Dirty water rises through a slot in the floor of a pool cleaner's filter. This flap lies over the slot, opens with the flow, and keeps the dirt in when the pump stops or the filter is lifted out.

- Slot: 20 × 160 mm in a flat, level face. Datum: the slot's centre.
- Four mushroom pegs stand beside one long edge, 15.5 mm from the datum, at ±24 and ±72 mm along it. Each has a 3.1 mm shank, 1.5 mm long, under a 4.6 mm head.
- Flat room on the face: 20 mm from the datum on the peg side and on the other, and 88 mm each way along the slot.
- Flow: about 9.5 m³/h upward, with no other force to open it.
- It must close by itself when the flow stops.
- Chlorinated water, sand and leaves.
- 40,000 a year; fitted by hand.

The flow through the slot runs at about 0.8 m/s and pushes with only some 1 N, so the flap has to be its own soft hinge. Silicone sheet bends that easily and keeps its spring in chlorinated water.

The sheet is 1.5 mm thick, which fills the pegs' shanks exactly. The outline is 34 × 170 mm. It laps over the slot by 4 mm at the free edge and 5 mm at each end, enough to seal while lying flat.

Four 3 mm holes button over the pegs. They stretch over the 4.6 mm heads and then grip the 3.1 mm shanks, so no tool or glue is needed and a worn flap can be changed by hand.

Because the shape is flat, with 3 mm corner radii and round holes, a steel-rule die cuts it in one stroke and no mould has to be paid for.

CAD program (build123d, mm):

```python
"""Inlet flap. The slot's centre lies at x 0, y -42, on the face at z 46; the slot runs along y, the pegs stand on its -x side, and z is up."""

import math
from build123d import *

INLET_Y = -42
PLATEAU_H, FLAP, FLAP_PEGS = 46, 1.5, [(-15.5, INLET_Y + y) for y in (-72, -24, 24, 72)]
FLAP_OUTLINE = [(x, INLET_Y + y, 3) for x, y in ((14, -85), (14, 85), (-20, 85), (-20, -85))]
CUT = Mode.SUBTRACT


def outline(corners, inset=0.0, z=0.0):
    """A closed line through corners (x, y, radius), moved inward by inset."""
    points = [Vector(c[0], c[1], z) for c in corners]
    way = math.copysign(1, sum(a.cross(b).Z for a, b in zip(points, points[1:] + points[:1])))
    bends = []
    for k, p in enumerate(points):
        a, b = (p - points[k - 1]).normalized(), (points[(k + 1) % len(points)] - p).normalized()
        turn = math.atan2(a.cross(b).Z, a.dot(b))
        p += Vector(0, 0, way).cross(a + b) * (inset / (1 + a.dot(b)))
        r = max(corners[k][2] - inset * math.copysign(1, turn * way), 0.3) if len(corners[k]) > 2 and corners[k][2] else 0
        leg = r * math.tan(abs(turn) / 2)
        bends.append((p - a * leg, p + (b - a).normalized() * (r / math.cos(turn / 2) - r), p + b * leg) if r else (p,))
    edges = []
    for bend, following in zip(bends, bends[1:] + bends[:1]):
        edges += [Edge.make_three_point_arc(*bend)] if len(bend) > 1 else []
        edges.append(Edge.make_line(bend[-1], following[0]))
    return Wire(edges)


with BuildPart() as flap:
    with BuildSketch(Plane.XY.offset(PLATEAU_H)):
        add(Face(outline(FLAP_OUTLINE)))
        with Locations(*FLAP_PEGS):
            Circle(1.5, mode=CUT)
    extrude(amount=FLAP)

result = flap.part
```
